In a small servo motor the front ball bearing locates the shaft. This part holds the bearing's outer ring in the front bracket.

Datum: the ring's rear face and the shaft axis.

- Outer ring: 52 mm outside, 43.4 mm inside. It stands 0.2 mm proud of the bracket's face, or 0.08 mm if the ring is at the low end of its width.
- The bracket has four M3 threads at 30.5 mm radius, 90° apart, for low-head screws 1.65 mm high. Its wall starts at 38 mm radius.
- A 31 mm shaft collar turns inside.
- Plastic winding rims begin 3 mm behind the ring, and the coils 4.8 mm behind it at the screws.
- Thrust from the shaft: 196 N toward the rear.
- The motor runs hot and closed. 20,000 are needed a year.

A flat plate does this job, so it is one blank from S235 strip, zinc plated.

The 44 mm bore lets the plate press on the outer ring alone, over a band 4 mm wide, and clears the turning collar by 6.5 mm a side. The rim is 58 mm across. Beyond it only four lobes of 3.9 mm radius reach out to the screws, with 4 mm fillets where they join. They end at 34.4 mm radius, clear of the bracket's wall.

Thickness is a matter of room. At 2 mm the plate stays 1 mm from the plastic rims, and the screw heads end 1.15 mm short of the coils.

It is strong enough: each screw takes 49 N of thrust, 4.5 mm outside the ring's edge. Even if only a lobe's 7.8 mm width worked, that would add 42 MPa to the clamping stress. The holes are 3.4 mm, plain clearance for M3.

The model, in build123d:

```python
"""Bearing keeper S."""

import math
from functools import cache
from build123d import *

HUB_FACE = -2  # the hub round the shaft seal
TIE_ANGLE = 30  # the bracket screws stand as a pinwheel, each 15 degrees from a mounting hole
TOP_SKIM = 0.8  # the rear bracket's top is milled this far inside the flange square
NIP = 0.2  # the front bearing stands proud of its seat, so the keeper clamps a ring that is 0.12 under width too
SPIGOT_WALL = 3
GROOVE_DEPTH = 1.25
NARROW_RELIEF = 0.9  # under a thin front balance ring, which keeps over half its bore on the seat
SLOTS = 12
SHEET = 0.5  # laminations
PIN_ANGLE = -45  # the stator's pin, behind a tooth in the lower far corner
RING_GAP = 1.5  # between connection ring and bearing hub: narrower than a lead, so that none reaches the rotor
EAR_PITCH = 16
EARTH_DROP = 10.5
REAR_BEARING_END = -16
CLEARANCE = {3: 3.4, 4: 4.5, 5: 5.5, 6: 6.6, 8: 9}


class Sizes:
    """A list of named sizes."""

    def __init__(self, **sizes):
        vars(self).update(sizes)


SHELL_18 = Sizes(name="18", flange=35, thick=3.2, screws=27, hole=3.2, barrel=28.6, height=19, rear=25.4, rear_length=6, pin=2.4, pin_offset=4)


class Motor(Sizes):
    """One frame size, and what follows from its sizes."""

    def __init__(m, **sizes):
        super().__init__(**sizes)
        m.half = m.flange / 2
        m.place = Location(Plane((*m.at, m.half), x_dir=(0, 1, 0), z_dir=(1, 0, 0)))
        m.mount_points = around(m.bolt_circle / 2, (45, 135, 225, 315))
        m.tie_points = around(m.tie_r, range(TIE_ANGLE, 360, 90))
        m.void_points = around(m.tie_r, range(90 - TIE_ANGLE, 360, 90))
        m.keeper_points = around(m.keeper_r, range(m.keeper_angle, 360, 90))
        m.ear_points = corners(m.ear_x, EAR_PITCH / 2)
        m.tie_seat = m.tie + 0.5
        m.seal_end = HUB_FACE + m.seal[2]
        m.bearing_end = m.bearing_z + m.front_bearing[2]
        m.boss_end = m.bearing_end - NIP
        m.rear_bearing_z = m.rear + REAR_BEARING_END - m.rear_bearing[2]
        m.rear_hub_r = m.rear_bearing[1] / 2 + 4
        m.ring_bore = 2 * (m.rear_hub_r + RING_GAP)
        m.creep_z = m.rear_bearing_z + m.rear_bearing[2] / 2  # the O-ring that keeps the sliding outer ring from creeping round
        m.rear_bore = m.stator - 1  # leaves the shoulder that the stator stops on
        m.rear_room_r = m.rear_bore / 2 - SPIGOT_WALL
        m.front_o_ring, m.rear_o_ring = (int(d - 2 * GROOVE_DEPTH) for d in (m.stator, m.rear_bore))  # stock bores, stretched on
        m.stack_end = m.stack_z + m.stack
        m.stack_middle = m.stack_z + m.stack / 2
        m.layers = round(m.stack / SHEET)
        m.pin_place = Location((0, 0, m.stack_middle), (0, 0, PIN_ANGLE)) * Location((m.waist, 0, 0), (0, -90, 0))
        m.turns = sum(m.winding)
        m.core_r = m.rotor / 2 - m.magnet
        m.ring_z = m.stack_end + m.bobbin  # the connection ring lies on the insulators
        m.tail_x = m.tail_r * math.sin(math.pi / SLOTS / 2)
        m.tail_y = m.tail_r * math.cos(math.pi / SLOTS / 2)
        m.terminals = around(m.track_r, [90 + k * math.degrees(m.terminal_pitch / m.track_r) for k in (-1, 0, 1)])
        m.top = m.half - TOP_SKIM
        m.box_top = m.top + m.box_height
        m.earth = (m.shell.pin_offset, m.rear_room_r - EARTH_DROP)


def around(radius, angles):
    return [(radius * math.cos(math.radians(a)), radius * math.sin(math.radians(a))) for a in angles]


def corners(x, y):
    return [(x, y), (-x, y), (-x, -y), (x, -y)]


S = Motor(
    name="S", at=(24, -123), flange=90, tip_circle=None, corner=9, flange_thick=10, bolt_circle=100, mount_hole=6.6, mount_wall=2.5, pilot=80,
    shaft=16, shaft_length=40, dish_r=36, dish_floor=-0.5, dish_ring_r=28, dish_pads=(),
    land=15, seam=98, rear=130, ridge=28, waist=43.8, grooves=(), tie=5, tie_r=46, tie_length=100, rear_screw=None,
    shell=SHELL_18, box_z=116.5, box=39, box_height=17, ear_x=28, ear_end=32, box_screw=3, colour="#a9abad aluminium",
    cover_flange=(90, 75), cover_corner=8, cover_rim=11, cover_points=corners(37.5, 30.5),
    seal=(25, 35, 5), front_bearing=(25, 52, 15), rear_bearing=(15, 35, 11), bearing_z=6, snap=(23.9, 1.2), snap_room=0.8, relief_r=20,
    skin=2, front_wall=4, keeper_r=30.5, keeper_angle=0, keeper_thick=2, keeper_screw=(3, 8), keeper_seat=None, keeper_bore=44, wave=(0.4, 3, 80),
    collar=31, collar_step=(25, 6), seat=20, seat_relief=NARROW_RELIEF, abutment=19, core_key=(5, 5, 3, 50), balance_thick=2, balance_hole=3,
    stator=82, rotor=38, gap=0.6, magnet=3, stack_z=33, stack=60, tooth=6, shoe_y=21.4, yoke_y=35, cheek=1, bobbin=9, pin=(3, 4),
    wire=0.95, winding=(12, 12, 8, 4), build=4.2, coil_mH=0.8, ring_r=36, tail_r=32.5, track_r=26.3, terminal_pitch=7, lead=2,
    torque=(3.2, 8), rpm=4500, amps=6.1, loads=(686, 196), grams=3900)
KEEPER_RIM, KEEPER_LOBE = 3, 2.7


@cache
def make_keeper(m):
    """Clamps the front bearing's outer ring against its shoulder."""
    screw = m.keeper_screw[0]
    with BuildPart() as keeper:
        with BuildSketch() as plate:
            Circle(m.front_bearing[1] / 2 + KEEPER_RIM)
            with Locations(*m.keeper_points):
                Circle(screw / 2 + KEEPER_LOBE + 0.3 * (screw - 4))
            fillet([v for v in plate.vertices() if abs(Vector(v).length - m.front_bearing[1] / 2 - KEEPER_RIM) < 1e-4 and abs(v.Y) > 1], 4)
            Circle(m.keeper_bore / 2, mode=Mode.SUBTRACT)
        extrude(amount=m.keeper_thick)
        with Locations(*m.keeper_points):
            Hole((CLEARANCE[screw] if m.dish_ring_r else screw) / 2)
    return keeper.part


result = make_keeper(S)
```
